Please design the lower end piece of a small spring strut. It swivels between two suspension links, takes the spring's push and lets the strut's rod slide through.

From the swivel axis:
- The links are 3 mm plates, inner faces 22.5 mm apart, each with a 6 mm reamed eye.
- The rod is 4 mm stainless bar. It crosses the swivel axis at right angles, midway between the links, and slides 23 mm.
- The spring ends in a collar with a 12 mm flange and a 4.2 mm bore. Its back face must sit no more than 4 mm from the axis, or the spring is squeezed too far.

The spring pushes with 13 to 114 N. Dust gets in and nobody will oil it. We need ten a year.

With no oil and a steel rod sliding through, I choose acetal, which runs dry on both rod and links. It is turned as a small trunnion: a 12 mm body, 22 mm long, with a 5.9 mm journal at each end. That leaves 0.25 mm to each link, and the journals end just inside the links' outer faces.

A flat is milled 3 mm from the axis and 13 mm wide, to seat the spring's collar. The collar's flange is 12 mm, which leaves it 0.5 mm on each side. In a 12 mm flat it would have no play between the shoulders and might catch on top of them, 6 mm from the axis where 4 mm is the limit. At 114 N the collar presses with about 1.2 MPa. A 4.2 mm hole through the flat gives the rod 0.2 mm of play, so it does not bind when the strut swivels.

The weakest place is the body at that hole. Each journal carries 57 N at 12.5 mm from the middle, or 710 N mm; on about 50 mm³ that is 14 MPa, well within what acetal carries.

The model, in FreeCAD:

```python
"""Rod guide."""

import FreeCAD as App
import Part
from FreeCAD import Vector

TRUNNION = [(0, -14), (2.65, -14), (2.95, -13.7), (2.95, -11), (6, -11), (6, 11), (2.95, 11), (2.95, 13.7), (2.65, 14), (0, 14)]
SPRING_SEAT = 3
SEAT_W = 13                                         # 0.5 clear of the collar's 12 mm flange on each side
ROD_HOLE = 4.2
MX = Vector(-1, 0, 0)


def turned(profile):
    """Revolves corners (radius, z) into a solid."""
    points = [Vector(r, 0, z) for r, z in profile]
    face = Part.Face(Part.makePolygon(points + points[:1]))
    return face.revolve(Vector(0, 0, 0), Vector(0, 0, 1), 360)


trunnion = turned(TRUNNION)
seat = Part.makeBox(7 - SPRING_SEAT, 14, SEAT_W, Vector(SPRING_SEAT, -7, -SEAT_W / 2))
rod_hole = Part.makeCylinder(ROD_HOLE / 2, SPRING_SEAT + 7, Vector(SPRING_SEAT, 0, 0), MX)

result = trunnion.cut(seat).cut(rod_hole).removeSplitter()
Part.show(result)
```
